This is the lower deck of a load-carrying quadcopter, which joins its arms. Datum: its centre, x to the nose, y left.

- Four arm clamps on the 45-degree lines, each bearing 40 mm wide from 50 to 84 mm out. M3 screws at 54.5 and 80 mm out, 15.5 mm to each side. A clamp nut at 67 mm must be reached from below.
- Circuit boards: M3 on a 30.5 mm square.
- Tail bracket: M3 at (-94, ±17); 3 mm pegs at (-69.6, ±27.9).
- Camera cheeks: square tabs, 8 x 2.5 mm, at (84, ±15.75).
- Accessories: M2 on 20 mm squares about (±55.5, 0); a load release on M3 at 56 x 48 mm.
- Straps of 20 mm webbing, each pulling up to 150 N; payload 69 N.
- Each arm brings 50 N of lift, 207 mm along the arm from its clamp nut. An upper deck of the same thickness, 35.2 mm above this one, holds the same clamps.
- As light as possible; outdoors, dry; 2,000 a year.

Every interface lies in one plane, so a flat plate does the job. Carbon-fibre epoxy laminate gives stiffness for little mass, and routing needs no mould at 2,000 a year.

The plate is 2.5 mm thick and about 197 x 145 mm. Its diagonal edges stop 84 mm out, with ears as wide as the clamps, so each clamp is backed to its corners.

The two decks take each arm's bending as a couple: 50 N x 207 mm over the 37.7 mm between their middles is about 275 N, which pulls this plate in its own plane. Beside a clamp's window at least 13 x 2.5 mm is left within the clamp's width, so the stress is under 9 MPa.

The strap slots are 30 x 4 mm, in two rows a side. The outermost web is the weak place: 4 x 2.5 mm over 30 mm. A 150 N pull spread over 20 mm of it gives about 480 N mm. With its edges rounded the web has 3.94 mm³ to take this, so the stress is about 122 MPa, which carbon laminate bears in bending.

Square edges of routed carbon would cut webbing that pulls 150 N over them, and the load could drop. So the edges of these slots, and the plate's edge beside the outer ones, are rounded to 0.5 mm on both faces. The plate's edge has this over 28 mm, a little more than the slot's 26 mm straight side, where the webbing lies. A corner-rounding cutter does it, and the plate is turned over for the second face.

A triangular window over each clamp nut admits the tool. The tab slots are 2.8 mm wide and 10.3 mm long with round ends. A square 8 mm tab passes without squared corners, which a router can't cut.

CAD program (FreeCAD, mm):

```python
"""Bottom deck."""

import math

import FreeCAD as App
import Part
from FreeCAD import Vector

M2_CLEAR = 2.2
M3_CLEAR = 3.2
DECK_T = 2.5
DECK_REACH, DECK_EAR = 84, 20  # the edge across each arm, and how far it runs past the arm's middle
DECK_NOSE, DECK_WAIST = 98.5, 62.5
LUG_Y, LUG_TOP, LUG_FOOT = 68.5, 15, 21
NOTCH_X, NOTCH_FLOOR, NOTCH_MOUTH = 91.5, 6, 11
DECK_CORNER = 2
STRAP_SLOT, STRAP_ROWS = (30, 4), (31.5, 62.5)
STRAP_ROUND = 0.5  # on the edges that the webbing pulls over, at both faces
CENTRE_SLOT = (34, 7)
ROOT_WINDOW = [(59, -13.5), (80.5, 0), (59, 13.5)]
BAY_X, BAY_HOLES = 55.5, 20  # accessory pattern, 20 x 20, M2
BAY_WINDOW = [(-13.5, 2), (13.5, 2), (0, 14)]
STACK_HOLES = 30.5  # flight stack pattern, 30.5 x 30.5, M3
TAB_X, TAB_Y, TAB_L, TAB_T = 84, 15.75, 8, 2.5
TAIL_POSTS = [(-94, -17), (-94, 17)]
LOAD_HOLES = (56, 48)  # M3 holes for a load release
ROOT_R = 67  # from the deck's centre to each clamp nut
POST_X = (-12.5, 13)
POST_Y = 15.5
PLUG_MOUTH = (-91.5, 27.2)
PLUG_SPLAY = 15
PLUG_PEG = (-21, -6.3)
STACK = [(x * STACK_HOLES / 2, y * STACK_HOLES / 2) for x in (-1, 1) for y in (-1, 1)]
POSTS = [(x, side * POST_Y) for x in POST_X for side in (-1, 1)]

ORIGIN, UP = Vector(0, 0, 0), Vector(0, 0, 1)


def polar(radius, degrees):
    return radius * math.cos(math.radians(degrees)), radius * math.sin(math.radians(degrees))


def both_sides(half):
    """An anticlockwise outline from its +y half, which is listed with x rising."""
    return [(x, -y) for x, y in half] + half[::-1]


def by_rear_arm(along, across):
    """A point in the deck's frame, measured along the rear left arm and across it toward the tail."""
    return -(along + across) / math.sqrt(2), (along - across) / math.sqrt(2)


def by_plug(along, across):
    """A point in the deck's frame, measured from the mouth of the left battery plug, which the tail bracket holds: the way it faces, and across that toward the middle."""
    return tuple(m + a + b for m, a, b in zip(PLUG_MOUTH, polar(along, 180 - PLUG_SPLAY), polar(across, 270 - PLUG_SPLAY)))


def plate(edges):
    return Part.Face(Part.Wire(edges)).extrude(Vector(0, 0, DECK_T))


def outline(points, radius):
    """A plate with rounded corners, from an anticlockwise list of points."""
    points = [Vector(x, y, 0) for x, y in points]
    arcs = []
    for before, corner, after in zip(points[-1:] + points[:-1], points, points[1:] + points[:1]):
        u = (before - corner).normalize()
        v = (after - corner).normalize()
        half = u.getAngle(v) / 2
        reach = radius / math.tan(half)
        middle = corner + (u + v).normalize() * (radius / math.sin(half) - radius)
        arcs.append((corner + u * reach, middle, corner + v * reach))
    edges = []
    for arc, following in zip(arcs, arcs[1:] + arcs[:1]):
        edges.append(Part.Arc(*arc).toShape())
        edges.append(Part.LineSegment(arc[2], following[0]).toShape())
    return plate(edges)


def slot(length, width, x=0, y=0):
    """A slot along x, by its overall length."""
    r = width / 2
    a = length / 2 - r
    return plate([
        Part.LineSegment(Vector(x - a, y - r, 0), Vector(x + a, y - r, 0)).toShape(),
        Part.Arc(Vector(x + a, y - r, 0), Vector(x + a + r, y, 0), Vector(x + a, y + r, 0)).toShape(),
        Part.LineSegment(Vector(x + a, y + r, 0), Vector(x - a, y + r, 0)).toShape(),
        Part.Arc(Vector(x - a, y + r, 0), Vector(x - a - r, y, 0), Vector(x - a, y - r, 0)).toShape(),
    ])


def hole(diameter, x, y):
    return Part.makeCylinder(diameter / 2, DECK_T, Vector(x, y, 0))


def grid(width, depth):
    return [(x * width / 2, y * depth / 2) for x in (-1, 1) for y in (-1, 1)]


ear = by_rear_arm(DECK_REACH, -DECK_EAR)
quarter = [(-NOTCH_X, NOTCH_FLOOR), (-DECK_NOSE, NOTCH_MOUTH), (-DECK_NOSE, DECK_REACH * math.sqrt(2) - DECK_NOSE), ear,
           (ear[0] + ear[1] - DECK_WAIST, DECK_WAIST), (-LUG_FOOT, DECK_WAIST), (-LUG_TOP, LUG_Y)]
edge = outline(both_sides(quarter + [(-x, y) for x, y in quarter[::-1]]), DECK_CORNER)
root_window, bay_window = outline(ROOT_WINDOW, 1.6), outline(BAY_WINDOW, 1.4)

cuts = [slot(*STRAP_SLOT, 0, side * y) for y in STRAP_ROWS for side in (-1, 1)]
cuts.append(slot(*CENTRE_SLOT))
tab_width = TAB_T + 0.3
cuts += [slot(TAB_L - 0.5 + tab_width, tab_width, TAB_X, y) for y in (-TAB_Y, TAB_Y)]
root = [root_window] + [hole(M3_CLEAR, ROOT_R + x, y) for x, y in POSTS]
for degrees in (45, 135, 225, 315):
    cuts += [s.rotated(ORIGIN, UP, degrees) for s in root]
for bay_x in (-BAY_X, BAY_X):
    cuts += [bay_window.rotated(ORIGIN, UP, degrees).translated(Vector(bay_x, 0, 0)) for degrees in (0, 180)]
    cuts += [hole(M2_CLEAR, bay_x + x, y) for x, y in grid(BAY_HOLES, BAY_HOLES)]
cuts += [hole(M3_CLEAR, x, y) for x, y in STACK + TAIL_POSTS + grid(*LOAD_HOLES) + both_sides([by_plug(*PLUG_PEG)])]
deck = edge.cut(cuts)

slot_sides = [e for e in deck.Edges
              if e.BoundBox.YLength < 0.01 and e.BoundBox.ZLength < 0.01
              and abs(e.CenterOfMass.x) < STRAP_SLOT[0] / 2
              and any(abs(abs(e.CenterOfMass.y) - y) < STRAP_SLOT[1] for y in STRAP_ROWS)]
deck = deck.makeFillet(STRAP_ROUND, slot_sides)  # it runs on round the slots' ends

# what the rounding takes off the plate's edge beside the outer slots
length = 2 * (LUG_TOP - 1)
rounding = []
for side in (-1, 1):
    for z, round_z in ((0, STRAP_ROUND), (DECK_T, DECK_T - STRAP_ROUND)):
        bar = Part.makeBox(length, 2 * STRAP_ROUND, 2 * STRAP_ROUND,
                           Vector(-length / 2, side * LUG_Y - STRAP_ROUND, z - STRAP_ROUND))
        rod = Part.makeCylinder(STRAP_ROUND, length,
                                Vector(-length / 2, side * (LUG_Y - STRAP_ROUND), round_z), Vector(1, 0, 0))
        rounding.append(bar.cut(rod))
deck = deck.cut(rounding)

result = deck
Part.show(result)
```
